At the tip of each robot flipper, a belt runs round a small wheel. The axle for that wheel stands out from one side of the flipper's plate.

From the wheel's middle, toward the plate:

- The wheel is 26 mm wide and has two ball bearings of 12 × 21 × 5 mm, flush with its faces. It slides on from the free end, and must stay on.
- The plate's face is at +15 mm. The plate is 6 mm thick, with a slot 6.6 mm wide and 12.6 mm long. The axle is shifted along it to tension the belt, and fixed from the plate's far side.
- The free end must stay within −17 mm, since the robot's track runs just beyond.
- In the worst case, the whole loaded robot stands on this wheel: 400 N.
- It gets wet and muddy. 600 are needed a year.

The plate's slot suits one M6 screw from the far side, so the axle is tapped M6, 12 mm deep, and ends in an 18 mm foot that spans the slot.

From the foot, a 14.5 mm step touches only the near bearing's inner ring. The journal is 11.99 mm, so both bearings slide on by hand. Beyond them, a groove for a 12 mm circlip keeps the wheel on. It is 1.1 mm wide for a 1 mm ring, which leaves 0.1 mm of play, so the bearings aren't pinched. The axle ends at −16 mm.

The journal is weakest beside the step, where the thread hollows it: 400 N × 13 mm over 159 mm³ is 33 MPa. 7075 carries that with plenty left for shocks. Bare, it would corrode in wet mud beside the steel bearings, so the axle is anodised, 0.01 mm thick. Half of the coat grows outward, which adds 0.01 mm to a diameter, so the journal is turned to 11.98 mm and measures 11.99 mm when coated. All diameters are turned from bar, the bearing seats first and then the tapped end.

The model, in CadQuery:

```python
"""Tip axle. Z = 0 is the middle of the tip wheel."""

import cadquery as cq

FLIPPER_X = 179
FLIPPER_PLATE_X = 194
PULLEY_W = 26
SLIP = 0.03  # a third of it comes off the journal, so that the bearings slide on
LEAD_IN = 0.5
PITCH = {3: 0.5, 4: 0.7, 5: 0.8, 6: 1, 8: 1.25}

half, plate = PULLEY_W / 2, FLIPPER_PLATE_X - FLIPPER_X
start = -half - 3
journal = (12 - SLIP / 3) / 2

# Corners (radius, length along the axis), with a lead-in at both ends
profile = [
    (0, start),
    (journal - LEAD_IN, start),
    (journal, start + LEAD_IN),
    (journal, -half - 1.1),  # DIN 471 groove
    (11.5 / 2, -half - 1.1),
    (11.5 / 2, -half),
    (journal, -half),
    (journal, half),
    (14.5 / 2, half),
    (14.5 / 2, half + 0.5),
    (18 / 2, half + 0.5),
    (18 / 2, plate - LEAD_IN),
    (18 / 2 - LEAD_IN, plate),
    (0, plate),
]
axle = cq.Workplane("XZ").polyline(profile).close().revolve(360, (0, 0, 0), (0, 1, 0))

# Blind tapped hole, drilled two pitches deeper than its thread
d, depth = 6, 12
result = (
    axle
    .faces(">Z").workplane(origin=(0, 0, plate)).hole(d - PITCH[d], depth + 2 * PITCH[d])
    .faces(">Z").workplane(origin=(0, 0, plate)).hole(d, depth)
)
```
